- Top of a humanoid's torso: it carries both shoulders, the neck and the hoist's eyes.
- Datum: waist axis, on the deck's underside; x right, y forward.
- Side plates below: 8 mm thick, centred at x ±96, M4 threads at y -54, 10, 30, dowel at y 20.
- Shoulder mounts below: M5 threads at x ±122 and ±132, y -55 and 5; 4 mm dowels at x ±127, y -45 and -5.
- Neck bridge above: M4 threads at x ±33, y -24 and 4. Its drive, 50 mm across there, hangs through at y -10.
- Lifting eyes: M6, 9 mm shank, at x ±127, y -25; 420 N each.
- Console above: M4 screws at x ±52, y -46.
- Back and chest plates meet it at y -60 and 40, with M4 screws at x 0 and ±40.
- Head cables pass on both sides of the neck.
- An outstretched arm bends each end with 33 N m at x 116.

Nearly everything here is a hole in one plane, so a flat plate does the job: 10 mm 6061, cut by laser, with the face holes finished on the mill and the edge holes in a jig.

It is 276 mm wide and 100 mm deep. The ends reach past the side plates to carry the shoulders, and narrow to about 74 mm where the mounts begin. With both arms out, the moment runs on across the deck. One of the weakest sections is at the neck's hole, where 43 mm of the depth is left: 33,000 / (43 × 10²/6) = 46 MPa, even if the side plates take none of it.

The thickness also gives the lifting eyes' 9 mm shanks thread over their full length, and leaves 3 mm of metal on each side of the M4 threads in the edges. Dowels place the side plates and shoulder mounts, so the screws only clamp.

The neck drive passes through a 57 mm hole. Beside it, two slots 36 × 56 mm let the head's cables through.

The model, in OpenSCAD:

```openscad
// Deck. Here z counts from the waist's output face, so the deck's underside, the brief's datum, lies at z = 310.

$fn = 96;
eps = 0.01;

SHOULDER_Y = -25;
NECK_Y = -10;
M4_PITCH = 0.7;
M4_CLEAR = 4.5;
M5_CLEAR = 5.5;
// a dowel's hole in the piece that is put on, and in the one that holds it
SLIP = 0.03;
TIGHT = -0.02;
MINI_OD = 50;  // ring gear and motor housing

// inside of the side plates, their thickness
TORSO_HALF = 92;
TORSO_T = 8;
TORSO_BACK = -60;
TORSO_FRONT = 40;
DECK_H = 310;
DECK_T = 10;
DECK_HALF = 138;
DECK_SCREWS_Y = [-54, 10, 30];
EYE_X = 127;
MOUNT_SCREWS = [for (x = [122, 132], y = [-30, 30]) [x, SHOULDER_Y + y]];
// dowels through the deck
DECK_PIN_Y = 20;
MOUNT_PINS = [for (y = [-20, 20]) [EYE_X, SHOULDER_Y + y]];
BACK_TOP_SCREWS_X = [-40, 0, 40];
CONSOLE_SCREW = [52, -46];
NECK_LEG = [29, 37];
NECK_SCREWS = [for (y = [-14, 14]) [(NECK_LEG[0] + NECK_LEG[1]) / 2, NECK_Y + y]];
SIDE_X = TORSO_HALF + TORSO_T / 2;

function unit(v) = v / norm(v);

// The points of an arc of radius r that rounds the corner at here.
function arc(before, here, after, r, steps = 24) =
    let (
        back = unit(before - here),
        on = unit(after - here),
        half = acos(back * on) / 2,
        centre = here + unit(back + on) * r / sin(half),
        start = here + back * r / tan(half) - centre,
        from = atan2(start[1], start[0]),
        sweep = sign(cross(on, back)) * (180 - 2 * half)
    )
    [for (i = [0:steps]) centre + r * [cos(from + sweep * i / steps), sin(from + sweep * i / steps)]];

// A face through corners [u, v, radius].
module outline(corners) {
    n = len(corners);
    points = [for (c = corners) [c[0], c[1]]];
    polygon([
        for (k = [0:n - 1])
            each arc(points[(k + n - 1) % n], points[k], points[(k + 1) % n], corners[k][2])
    ]);
}

module oblong(u0, u1, v0, v1, r) {
    translate([u0 + r, v0 + r])
        offset(r = r)
            square([u1 - u0 - 2 * r, v1 - v0 - 2 * r]);
}

// A right half's corners, followed by their mirror images.
function both_sides(half) = concat(
    half,
    [for (k = [len(half) - 1:-1:0]) [-half[k][0], half[k][1], half[k][2]]]
);

module both_sides() {
    children();
    mirror([1, 0]) children();
}

module holes(places, d) {
    for (p = places)
        translate(p) circle(d = d);
}

// A blind M4 thread down from z = 0; the tap drill goes on past it.
module tapped(depth) {
    translate([0, 0, -depth])
        cylinder(d = 4, h = depth + eps);
    translate([0, 0, -depth - 2 * M4_PITCH])
        cylinder(d = 4 - M4_PITCH, h = depth + 2 * M4_PITCH + eps);
}

module deck_openings() {
    translate([0, NECK_Y]) circle(d = MINI_OD + 7, $fn = 192);
    both_sides() {
        oblong(48, 84, -30, 26, 8.5);
        holes([for (y = DECK_SCREWS_Y) [SIDE_X, y]], M4_CLEAR);
        holes(MOUNT_SCREWS, M5_CLEAR);
        holes([[SIDE_X, DECK_PIN_Y]], 4 + SLIP);
        holes(MOUNT_PINS, 4 + TIGHT);
        holes(NECK_SCREWS, M4_CLEAR);
        holes([[EYE_X, SHOULDER_Y]], 6);
        holes([CONSOLE_SCREW], 4);
    }
}

module deck() {
    difference() {
        translate([0, 0, DECK_H])
            linear_extrude(DECK_T)
                outline(both_sides([
                    [DECK_HALF, TORSO_BACK, 2],
                    [DECK_HALF, 12, 6],
                    [116, 14, 8.5],
                    [102, TORSO_FRONT, 4]
                ]));
        translate([0, 0, DECK_H - eps])
            linear_extrude(DECK_T + 2 * eps)
                deck_openings();
        // screws in the back and front edges
        for (x = BACK_TOP_SCREWS_X) {
            translate([x, TORSO_BACK, DECK_H + DECK_T / 2])
                rotate([90, 0, 0]) tapped(7.5);
            translate([x, TORSO_FRONT, DECK_H + DECK_T / 2])
                rotate([-90, 0, 0]) tapped(7.5);
        }
    }
}

deck();
```
